Design the side plate of a small walking robot's lower leg; two of them, one on each side of the ankle servo, carry the load from knee to ankle, and eight are needed a year. Measured rearward and upward from the ankle's pitch axis, the servo offers M2 threads at (-8, 28) and (8, 28) on a case that ends 30.5 mm up, the knee plate takes M2.5 screws at (-10.5, 71) and (12, 64.5), a spacer between the two plates takes one at (16.3, 58.3), and a flat lead of three 0.95 mm cores must pass through near (6, 43). The ankle's peak torque of 1.33 N m is shared by the two plates, along with 16 N of weight, indoors and dry.

All the fixing points lie in one plane, so a flat laser-cut plate is enough. I use 1.5 mm 5052 aluminium without bends, and the same piece fits either side of either leg.

Half the ankle's torque, 0.67 N m, reaches the servo through two screws 16 mm apart: 42 N each. On a 2 mm screw in 1.5 mm sheet that is 14 N/mm² of bearing, which is low.

The plate laps 5.5 mm over the servo's case and widens upward, because the spacer and the rear knee screw lie further back than the servo's screws. Three windows leave a frame of struts between the fixings: an upright slot of 32 x 4.2 mm in front and two tapered openings behind it. The lower of these lets the lead through. Screw holes are 2.2 mm for M2 and 2.7 mm for M2.5.

CAD program (OpenSCAD, mm):

```openscad
// Shank plate. x runs rearward and y upward, from an origin 89 mm above the ankle's pitch axis.

$fn = 96;

SHEET = 1.5;
CLEAR_M2 = 2.2;
CLEAR_M25 = 2.7;
SERVO_ROWS = [-8, 28];
SERVO_HOLE_Y = 8;
ANKLE_ROLL_Z = 22.5;
CAP_RISE = 13.5;
FORK_DROP = 15;
ANKLE_Z = ANKLE_ROLL_Z + CAP_RISE + FORK_DROP;
KNEE_Z = 140;  // height of the origin above the ground; ANKLE_Z is that of the ankle's pitch axis
KNEE_SCREWS = [[-10.5, -18], [12, -24.5]];
SHANK_SPACER = [16.3, -30.7];
SHANK_SCREWS = [for (k = [-1, 1]) [k * SERVO_HOLE_Y, ANKLE_Z + SERVO_ROWS[1] - KNEE_Z]];

function xy(p) = [p[0], p[1]];
function unit(v) = v / norm(v);

// The points of the arc that rounds the corner here, from the side of before to that of after.
function corner(before, here, after) =
    let (
        p = xy(here),
        r = here[2],
        a = unit(xy(before) - p),
        b = unit(xy(after) - p),
        half = acos(a * b) / 2,
        centre = p + unit(a + b) * r / sin(half),
        start = p + a * r / tan(half) - centre,
        angle = atan2(start[1], start[0]),
        turn = sign(cross(b, a)) * (180 - 2 * half),
        steps = ceil($fn * abs(turn) / 360)
    )
    [for (i = [0 : steps]) centre + r * [cos(angle + turn * i / steps), sin(angle + turn * i / steps)]];

// A polygon through [x, y, corner radius].
module rounded(points) {
    n = len(points);
    polygon([
        for (i = [0 : n - 1])
            each corner(points[(i + n - 1) % n], points[i], points[(i + 1) % n])
    ]);
}

module holes(d, points) {
    for (p = points) translate(p) circle(d = d);
}

// An upright slot, measured over its round ends.
module slot(length, width) {
    hull()
        for (side = [-1, 1])
            translate([0, side * (length - width) / 2]) circle(d = width);
}

linear_extrude(SHEET)
    difference() {
        rounded([
            [-11.5, -64, 2], [10.8, -64, 2], [10.8, -60, 3], [20, -31.5, 4],
            [19.8, -27, 3], [14.5, -21, 3], [-6, -14.5, 3], [-13.8, -14.5, 2]
        ]);
        translate([-3.3, -40.5]) slot(32, 4.2);
        rounded([[3.2, -25, 1], [3.4, -38.7, 1], [11, -38.2, 1], [12.4, -29.5, 1]]);
        rounded([[3.5, -43.2, 1], [3.7, -53.5, 0.7], [5.7, -53.5, 0.7], [9.4, -43.2, 1]]);
        holes(CLEAR_M2, SHANK_SCREWS);
        holes(CLEAR_M25, [SHANK_SPACER, each KNEE_SCREWS]);
    }
```
